A small pneumatic piston needs a soft stop at the end of its forward stroke.

- Seat: a groove on the rod, 11.2 mm in diameter and 2 mm wide, between a 16.5 mm collar behind and the 11.9 mm rod in front. The stop has to pass over the rod to get there.
- It lands on the flat floor of a 20 mm bore, round a 12 mm rod hole whose edge is chamfered to 12.6 mm.
- The landing face must stand 2 mm ahead of the collar, because this sets the open position.
- Load: up to 220 N at rest, plus the landing blow, 180 times a minute.
- Air enters this chamber from the side and must reach the areas under the stop to start the return stroke.
- Dry air, -10 to 60 °C.
- 12,000 a year.

The stop has to stretch over the rod and then take repeated blows, which suits a urethane of 95 Shore A. It is a plain ring, injection moulded.

The bore is 11.1 mm, so it must open about 7% to pass the 11.9 mm rod and then grips its groove by 0.1 mm. The outside is 17 mm. That overhangs the collar by only 0.25 mm and leaves 1.5 mm all round for air. Thickness is 2 mm, as the open position demands.

About 93 mm² bears on the floor, so 220 N gives 2.4 MPa at rest.

A 2 mm wide channel, 0.4 mm deep, crosses each face and lets air under the ring for the return stroke. Both faces have one, so it can't be fitted the wrong way round.

The model, in build123d:

```python
"""Rod bumper. Urethane of 95 Shore A, stretched over the rod into its groove; it ends the opening stroke on the bore's floor."""

from build123d import *

BUMPER_GRIP = 0.1
BUMPER_VENT_W = 2
ROD_BUMPER_D, ROD_BUMPER_SEAT, ROD_BUMPER_T, ROD_BUMPER_VENT_H = 17, 11.2, 2, 0.4

with BuildPart() as bumper:
    with BuildSketch():
        Circle(ROD_BUMPER_D / 2)
        Circle((ROD_BUMPER_SEAT - BUMPER_GRIP) / 2, mode=Mode.SUBTRACT)
    extrude(amount=ROD_BUMPER_T)
    # Vents in both faces, so that it goes on either way round
    with Locations(Pos(0, 0, ROD_BUMPER_T), Rot(0, 0, 90)):
        Box(2 * ROD_BUMPER_D, BUMPER_VENT_W, 2 * ROD_BUMPER_VENT_H, mode=Mode.SUBTRACT)

result = bumper.part
```
